This is the fixed foot of a 250 kg robot arm, which is also lifted by it. Sizes are in mm from the turning axis and the mounting plate. Three M16 bolts stand at (280, 0) and (-136, ±210), the rear two in 25 sleeves that rise 10. A hollow axle rests on the foot at height 190: end 133.8 across, bore 72, twelve M10 threads on a 98 circle, and a 6 dowel at (59, 0) that stands out 8. A cable tube's flange, 79 across and 3 thick, lies under it. The case turning above starts at 198 out to radius 158 and at 219 beyond, and its stop block hangs to 190. The block pushes a slider, 32 wide, 35 high and 44° long, at radius 112. This travels 40° either way from the front, with a 63° buffer beyond each end. Cables enter from a box at the back, whose mouth is 277 wide and 183 high, centred at 101. Two M5 screws hold it on each side, 322.5 behind the axis, at heights 26 and 176. M5 screws also hold an earth bar in the box (129 to the left, at heights 84 and 156), a cable bracket under the neck (at (-76, 0) and (-88, 0)) and a bottom plate (twelve). Loads are 23 kN on a buffer, 1,400 N m on the axle and 6.5 kN m of tilting, in dust and splashes. Yearly need: 1,000.

A hollow foot with thick bolt pads and a narrow neck calls for a casting. Ductile iron takes the stop's blow without cracking. It is sand-cast round one core and milled from below, above and behind.

The skirt narrows from 197 mm radius at the sole to 144 mm at the top, with a wall of about 8 mm. Ribs lead from the neck to each foot. The arm can tilt it any way, and a rear bolt, 374 mm from the line through the other two, sees most: about 6,500/0.374 = 17 kN. So the feet are 45 mm high.

A 134 mm pocket, 5 mm deep, centres the axle. Its screws come from below, where the core leaves room for a wrench.

The slider's groove is 32.6 mm wide and runs 125° to each side: 40 + 22 + 63. Its floor at 162 mm leaves the slider's top at 197 mm, high enough for the block to push and 1 mm under the case.

At the back, a raised rectangle of 276 x 182 mm fits the box's mouth, round a 240 x 146 mm opening. Two M12 threads take lifting eyes. These sit 132 mm up, far below the arm's centre of mass, so on them alone it would tip over. A third sling, high round the arm, must hold it upright.

CAD program (CadQuery, mm):

```python
"""Base."""

import math
import cadquery as cq


def polar(radius, angle, about=(0, 0)):
    return about[0] + radius * math.cos(math.radians(angle)), about[1] + radius * math.sin(math.radians(angle))


def bolt_circle(diameter, count, first=0, about=(0, 0)):
    return [polar(diameter / 2, first + 360 * k / count, about) for k in range(count)]


def corners(u0, u1, v0, v1, r):
    """The discs of a rectangle with round corners."""
    return [(u0 + r, v0 + r, r), (u1 - r, v0 + r, r), (u1 - r, v1 - r, r), (u0 + r, v1 - r, r)]


def grown(discs, by):
    return [(u, v, r + by) for u, v, r in discs]


DRAFT, STOCK = 1.5, 3
SLOPE = math.tan(math.radians(DRAFT))
PITCH = {3: 0.5, 4: 0.7, 5: 0.8, 6: 1, 8: 1.25, 10: 1.5, 12: 1.75, 16: 2, 20: 2.5, 24: 1.5}
CLEAR = {3: 3.4, 4: 4.5, 5: 5.5, 6: 6.6, 8: 9, 10: 11, 16: 18.5, 20: 22}
ZERO, BORE, PILOT, GRIP = 195, 72, 5, 17
AXLE_PILOT = 140 - 6
LINER_OUTSIDE, LINER_WIDTH, LINER_PLAY = 79, 3, 0.2
AXLE_BOLTS, AXLE_BOLT, AXLE_DOWEL = bolt_circle(98, 12, 15), 10, (59, 0)
DOWEL = 6
BRACKET_SCREWS = (76, 88)
FEET = ((280, 0), (250, 123), (250, -123))  # bolt radius and angle
FOOT_BOLTS, FOOT_HIGH = [polar(*foot) for foot in FEET], 45
GUIDE_SLEEVE_OUTSIDE, GUIDE_SLEEVE_WIDTH = 25, 20
BASE_RIM, BASE_TOP = 144, 188
SKIRT = [(197, -STOCK), (193, 104), (160, 140), (146, 146), (BASE_RIM, BASE_TOP), (86, BASE_TOP), (83, ZERO + STOCK)]
SKIRT_ROOM = [(188, 15), (185, 101), (155, 133), (138, 140), (136, 174), (66, 170)]
BASE_RIBS = [angle for _, angle in FEET] + [side * angle for angle in (30, 51, 72, 98) for side in (1, -1)]
BASE_BACK, SPIGOT_END, SPIGOT_HALF, SPIGOT_LOW, SPIGOT_TOP = -312, -328, 138, 10, 192
BASE_BOX = [(z, corners(SPIGOT_END - STOCK, front, -half, half, 10)) for z, front, half in ((-STOCK, -110, 153), (127, -132, 149), (190, -210, 147), (208, -218, 124))]
BASE_WINDOW = corners(-120, 120, 28, 174, 12)
BASE_MOUTH, BOTTOM_RECESS = [(0, 0, 152), (-270, 100, 20), (-270, -100, 20)], 6.5
LIFT_EYES, LIFT_SEAT, LIFT_THREAD = [polar(176, 85), polar(176, -85)], 132, 24
STOP_AT, STOP_WIDE, STOP_PLAY, GROOVE_FLOOR = 112, 32, 0.3, BASE_TOP - 26
BLOCK_SECTOR, SLIDER_SECTOR, PAD_SECTOR, OVERTRAVEL = 32, 44, 63, 2  # degrees
STOP_TRAVEL = (BLOCK_SECTOR + SLIDER_SECTOR) / 2 + OVERTRAVEL
GROOVE_ANGLE = STOP_TRAVEL + SLIDER_SECTOR / 2 + PAD_SECTOR
BOX_SCREWS = [(-322.5, 26), (-322.5, 176)]
UNIT = {"x": cq.Vector(1, 0, 0), "y": cq.Vector(0, 1, 0), "z": cq.Vector(0, 0, 1)}


def spot(axis, at, level, side=1):
    """The place at (u, v) on a level, with its z along the axis or against it."""
    u, v = at
    origin = {"x": (level, u, v), "y": (u, level, v), "z": (u, v, level)}[axis]
    return cq.Location(cq.Plane(origin, UNIT["y" if axis == "x" else "x"], UNIT[axis] * side))


def belt_line(discs):
    """Arcs and tangents round the discs."""
    if len(discs) == 1:
        u, v, r = discs[0]
        return cq.Wire.makeCircle(r, cq.Vector(u, v, 0), cq.Vector(0, 0, 1))
    pairs = list(zip(discs, [*discs[1:], discs[0]]))
    normals = [math.degrees(math.atan2(b[1] - a[1], b[0] - a[0]) - math.acos((a[2] - b[2]) / math.dist(a[:2], b[:2]))) for a, b in pairs]
    edges = []
    for k, (a, b) in enumerate(pairs):
        turn = (normals[k] - normals[k - 1]) % 360
        edges.append(cq.Edge.makeThreePointArc(*(cq.Vector(*polar(a[2], normals[k - 1] + turn * f, a)) for f in (0, 0.5, 1))))
        edges.append(cq.Edge.makeLine(cq.Vector(*polar(a[2], normals[k], a)), cq.Vector(*polar(b[2], normals[k], b))))
    return cq.Wire.assembleEdges(edges)


def outline(axis, discs, level):
    return belt_line(discs).moved(spot(axis, (0, 0), level))


def spaced(discs, inset, count):
    """Points at even steps round an outline, inside its edge."""
    line = belt_line(grown(discs, -inset))
    return [(round(p.x, 1), round(p.y, 1)) for p in (line.positionAt(k / count) for k in range(count))]


def prism(axis, discs, a, b):
    return cq.Workplane(obj=cq.Solid.extrudeLinear(outline(axis, discs, min(a, b)), [], UNIT[axis] * abs(b - a)))


def arc_slot(radius, angle, wide, a, b):
    """Round-ended, about the origin, to that angle on both sides of u."""
    inner, outer = radius - wide / 2, radius + wide / 2
    return (
        cq.Workplane("XY", origin=(0, 0, min(a, b)))
        .moveTo(*polar(outer, -angle))
        .threePointArc(polar(outer, 0), polar(outer, angle))
        .threePointArc(polar(wide / 2, angle + 90, polar(radius, angle)), polar(inner, angle))
        .threePointArc(polar(inner, 0), polar(inner, -angle))
        .threePointArc(polar(wide / 2, -angle - 90, polar(radius, -angle)), polar(outer, -angle))
        .close()
        .extrude(abs(b - a))
    )


def lofted(sections, edge=0):
    """A body through (level, discs) sections, its last edge rounded."""
    block = cq.Workplane(obj=cq.Solid.makeLoft([outline("z", discs, level) for level, discs in sections], True)).clean()
    if edge:
        end = ">Z" if sections[-1][0] > sections[0][0] else "<Z"
        block = block.faces(end).edges().fillet(edge)
    return block


def pad(discs, a, b, edge=0):
    """A drafted boss: full size at a, rounded at b."""
    return lofted([(a, discs), (b, grown(discs, -abs(b - a) * SLOPE))], edge)


def revolved(points, blend=0):
    """The (radius, z) section turned about z, its corners off the two ends blended."""
    section = cq.Sketch().polygon([*points, points[0]])
    if blend:
        low, high = min(z for _, z in points), max(z for _, z in points)
        section = section.vertices(cq.selectors.BoxSelector((0.1, low + 0.1, -1), (1000, high - 0.1, 1))).fillet(blend).reset()
    return cq.Workplane("XZ").placeSketch(section).revolve(360, (0, 0, 0), (0, 1, 0))


def dome(points, blend=0):
    return revolved([(0, points[0][1]), *points, (0, points[-1][1])], blend)


LEAD = 0.5


def toward(start, level):
    """The end of the axis that the tool comes from."""
    return 1 if start > level else -1


def flat(axis, discs, start, level):
    return prism(axis, discs, start + toward(start, level), level)


def bore(at, d, start, level, fit=True):
    """One bore along z, with a lead if it is a fit."""
    r, depth = d / 2, abs(level - start)
    shape = dome([(r, -depth), (r, -LEAD), (r + LEAD, 0)] if fit else [(r, -depth), (r, 0)])
    return cq.Workplane(obj=shape.val().moved(spot("z", at, start, toward(start, level))))


def zero_mark(radius, angle, face, floor, long=6):
    """A notch in a rim; it faces its twin on the next link when the axis is at zero."""
    return flat("z", [(*polar(r, angle), 2) for r in (radius - long, radius + 4)], face, floor)


def pilot_hole(kind, d, depth):
    """Diameter and full depth of the drill that goes first."""
    if kind == "tap":
        return math.ceil(round((d - PITCH[d]) * 10, 3)) / 10, depth + 3 * PITCH[d]
    return (round(d - 0.2, 1), depth + 1) if kind == "ream" else (d, depth)


def hole_shape(kind, d, depth):
    """One hole, from z = 0 downward."""
    r, (drill, deep) = d / 2, pilot_hole(kind, d, depth)
    if kind == "sink":
        return dome([(r, -depth), (r, 0)])
    step = [(drill / 2, -deep), (drill / 2, -depth)] if deep > depth else []
    return revolved([(0, 0), (0, -deep - drill / 2 / math.tan(math.radians(140 / 2))), *step, (r, -depth), (r, 0)])


def holes(axis, kind, points, d, start, level):
    """Equal holes at the points; kind: drill, tap, ream or sink."""
    hole = hole_shape(kind, d, abs(level - start)).val()
    return cq.Workplane(obj=cq.Compound.makeCompound([hole.moved(spot(axis, p, start, toward(start, level))) for p in points]))


def moved(points, by):
    return [(u + by[0], v + by[1]) for u, v in points]


def turned(shape, angle):
    return shape.rotate((0, 0, 0), (0, 0, 1), angle)


BOTTOM_SCREWS = spaced(BASE_MOUTH, -10, 12)
BASE_SEAT = ZERO - PILOT - GRIP
BASE_BRACKET, EARTH_BAR, EARTH_BAR_SCREWS = 180, (129, 120), [(0, -36), (0, 36)]
TUBE_SEAT = ZERO - PILOT - LINER_WIDTH - LINER_PLAY

underside = [
    flat("z", corners(-345, 312, -250, 250, 45), -STOCK, 0),  # sole
    flat("z", grown(BASE_MOUTH, 20), 0, BOTTOM_RECESS),  # bottom plate recess
    bore((0, 0), 124, BASE_SEAT - STOCK - 1, BASE_SEAT, False),  # bolt seat
    holes("z", "tap", BOTTOM_SCREWS, 5, BOTTOM_RECESS, 17),  # bottom plate screws
    holes("z", "drill", FOOT_BOLTS, CLEAR[16], 0, FOOT_HIGH + STOCK),  # foot bolts
    *[bore(at, GUIDE_SLEEVE_OUTSIDE, 0, GUIDE_SLEEVE_WIDTH / 2 + 1) for at in FOOT_BOLTS[1:]],  # guide sleeve seats
    flat("z", [(*polar(r, BASE_BRACKET), 14) for r in (58, BRACKET_SCREWS[1])], BASE_SEAT - STOCK - 1, BASE_SEAT),  # bracket seat
    holes("z", "tap", [polar(r, BASE_BRACKET) for r in BRACKET_SCREWS], 5, BASE_SEAT, BASE_SEAT + 8.5),  # bracket screws
]
top = [
    flat("z", [(0, 0, 90)], ZERO + STOCK, ZERO),  # neck
    bore((0, 0), AXLE_PILOT, ZERO, ZERO - PILOT),  # axle pilot
    bore((0, 0), LINER_OUTSIDE + 1, ZERO - PILOT, TUBE_SEAT),  # tube flange seat
    bore((0, 0), BORE, TUBE_SEAT, BASE_SEAT - 1),  # cable way
    holes("z", "drill", AXLE_BOLTS, CLEAR[AXLE_BOLT], ZERO - PILOT, BASE_SEAT - 1),  # axle bolts
    holes("z", "ream", [AXLE_DOWEL], DOWEL, ZERO - PILOT, ZERO - PILOT - 9),  # axle dowel
    arc_slot(STOP_AT, GROOVE_ANGLE, STOP_WIDE + 2 * STOP_PLAY, BASE_TOP + 1, GROOVE_FLOOR),  # stop groove
    zero_mark(BASE_RIM, 90, BASE_TOP, BASE_TOP - 3),
    holes("z", "sink", FOOT_BOLTS, 34, FOOT_HIGH + STOCK + 1, FOOT_HIGH),  # washer seats
    *[bore(at, 44, LIFT_SEAT + 12, LIFT_SEAT, False) for at in LIFT_EYES],  # lifting eye seats
    holes("z", "tap", LIFT_EYES, 12, LIFT_SEAT, LIFT_SEAT - LIFT_THREAD),  # lifting eyes
]
back = [
    flat("x", corners(-160, 160, -8, 216, 26), BASE_BACK - 25, SPIGOT_END),  # back face
    *[flat("x", corners(*strip, 11), SPIGOT_END, BASE_BACK) for strip in (  # spigot
        (SPIGOT_HALF, 165, -14, 225), (-165, -SPIGOT_HALF, -14, 225), (-165, 165, SPIGOT_TOP, 220), (-165, 165, -14, SPIGOT_LOW))],
]
jig = [holes("y", "tap", BOX_SCREWS, 5, side * SPIGOT_HALF, side * (SPIGOT_HALF - 10)) for side in (1, -1)]  # box screws
jig += [holes("x", "tap", moved(EARTH_BAR_SCREWS, EARTH_BAR), 5, SPIGOT_END, SPIGOT_END + 10)]  # earth bar

skin = dome(SKIRT, 5).union(lofted(BASE_BOX, 5))
for reach, angle in FEET:
    foot = pad([(reach + 4, -18, 20), (reach + 4, 18, 20), (160, 38, 20), (160, -38, 20)], -STOCK, FOOT_HIGH + STOCK, 4)
    skin = skin.union(turned(foot, angle))
    for side in (1, -1):
        web = lofted([(36, [(135, 47 * side, 9), (reach + 6, 27 * side, 9)]), (152, [(132, 47 * side, 5), (180, 40 * side, 5)])], 3)
        skin = skin.union(turned(web, angle))
rib = pad([(135, 0, 8), (166, 0, 8)], 112, 170, 5)
for angle in BASE_RIBS:
    skin = skin.union(turned(rib, angle))
for side in (1, -1):
    skin = skin.union(pad([(-149, 151 * side, 10)], -STOCK, 112, 5))
for at in LIFT_EYES:
    skin = skin.union(pad([(*at, 20)], -STOCK, LIFT_SEAT + STOCK, 1))

room = (
    dome(SKIRT_ROOM, 4)
    .union(lofted([(15, corners(-300, -110, -142, 142, 8)), (122, corners(-299, -138, -141, 141, 8)),
                   (185, corners(-298, -216, -139, 139, 8)), (200, corners(-297, -224, -120, 120, 8))]))
    .union(prism("x", BASE_WINDOW, -345, -285))
    .union(pad(BASE_MOUTH, -STOCK, 18))
    .union(pad([(0, 0, 33)], 160, ZERO + STOCK + 1))
)
for at in LIFT_EYES:
    room = room.cut(pad([(*at, 29)], 150, LIFT_SEAT - 8, 6)).cut(pad([(*at, 15)], 150, LIFT_SEAT - LIFT_THREAD - 14, 6))
room = room.cut(arc_slot(STOP_AT + 2, GROOVE_ANGLE + 3, STOP_WIDE + 20, GROOVE_FLOOR - 8, BASE_TOP))

piece = skin.cut(room)
for tool in underside + top + back + jig:
    piece = piece.cut(tool, clean=False)

result = piece
```
